The ignition exciter of a gas turbine, a 0.9 kg box, hangs below the compressor casing from two 14 mm bosses, each with an M6 thread pointing down, at x = 0 and x = 24 mm along the engine. Its upright mounting face lies 58 mm to one side of these threads and looks back toward them, with M6 threads at x = 24, 55 and 115 mm below the bosses, and its centre of mass lies midway between them, 26 mm farther out. The bosses reach about 270 °C, trolley bumps and vibration may load the box with 5 g, hose unions fill the space up to 51 mm from the threads toward the box between x = -11 and 1, their outer two hoses run on 38 and 80 mm below the bosses, the fuel control ends at x = -11 and flange bolts begin at 42, and 24 brackets are needed a year.

A plain angle joins a level face to an upright one and leaves the space inside it free for the hoses. It is laser-cut from 3 mm sheet and folded once. The upright leg's inner face lies 55 mm from the threads, 4 mm clear of the unions. The heads of the box's screws stand 6 mm farther in, but at x = 24 they lie behind the unions, and above and below them the hoses pass clear.

At 270 °C aluminium would lose much of its strength. Stainless 304 keeps about two thirds, and also leads far less heat down to the exciter's electronics.

At 5 g the box pulls with 0.9 × 9.81 × 5 = 44 N. Sideways is worst, as its centre lies 85 mm below the bosses. Between the bosses' two screw holes and beside them, 48 - 2 × 6.6 = 34.8 mm of the sheet's width are left, which bend with 44 × 85 / (34.8 × 3² / 6) = 72 MPa, a little over half the 130 MPa or so at which 304 yields when this hot.

The bracket runs from x = -10 to 38, between the fuel control and the flange bolts. The leg ends 128 mm down, 13 mm below the last hole. All four holes are 6.6 mm, which gives the M6 screws some play to take up folding errors.

The model, in CadQuery:

```python
"""Exciter bracket. An angle under the compressor casing, z from its upper face. The first boss, the brief's x = 0, is at x = 238 here."""

import cadquery as cq

CLEAR = {4: 4.5, 5: 5.5, 6: 6.6, 8: 9, 10: 11, 12: 13.5}

ANGLE_XS, ANGLE_TOE, ANGLE_HEEL, ANGLE_DROP, ANGLE_SHEET = (228, 276), 14, -58, 128, 3
ANGLE_BEND = 2.5 * ANGLE_SHEET
EXCITER_XS = (238, 262)
EXCITER_X, EXCITER_ZS = 262, (-55, -115)

# The section of a sheet angle: along the top, round the bend, and down
bracket = (
    cq.Workplane("YZ", origin=(ANGLE_XS[0], 0, 0))
    .moveTo(ANGLE_TOE, 0)
    .lineTo(ANGLE_HEEL + ANGLE_BEND, 0)
    .tangentArcPoint((ANGLE_HEEL, -ANGLE_BEND), relative=False)
    .lineTo(ANGLE_HEEL, -ANGLE_DROP)
    .lineTo(ANGLE_HEEL + ANGLE_SHEET, -ANGLE_DROP)
    .lineTo(ANGLE_HEEL + ANGLE_SHEET, -ANGLE_BEND)
    .tangentArcPoint((ANGLE_HEEL + ANGLE_BEND, -ANGLE_SHEET), relative=False)
    .lineTo(ANGLE_TOE, -ANGLE_SHEET)
    .close()
    .extrude(ANGLE_XS[1] - ANGLE_XS[0])
)

exciter_screws = (
    cq.Workplane("XY")
    .pushPoints([(x, 0) for x in EXCITER_XS])
    .circle(CLEAR[6] / 2)
    .extrude(-ANGLE_SHEET)
)
exciter_seats = (
    cq.Workplane("XZ", origin=(0, ANGLE_HEEL, 0))
    .pushPoints([(EXCITER_X, z) for z in EXCITER_ZS])
    .circle(CLEAR[6] / 2)
    .extrude(-ANGLE_SHEET)
)

result = bracket.cut(exciter_screws).cut(exciter_seats)
```
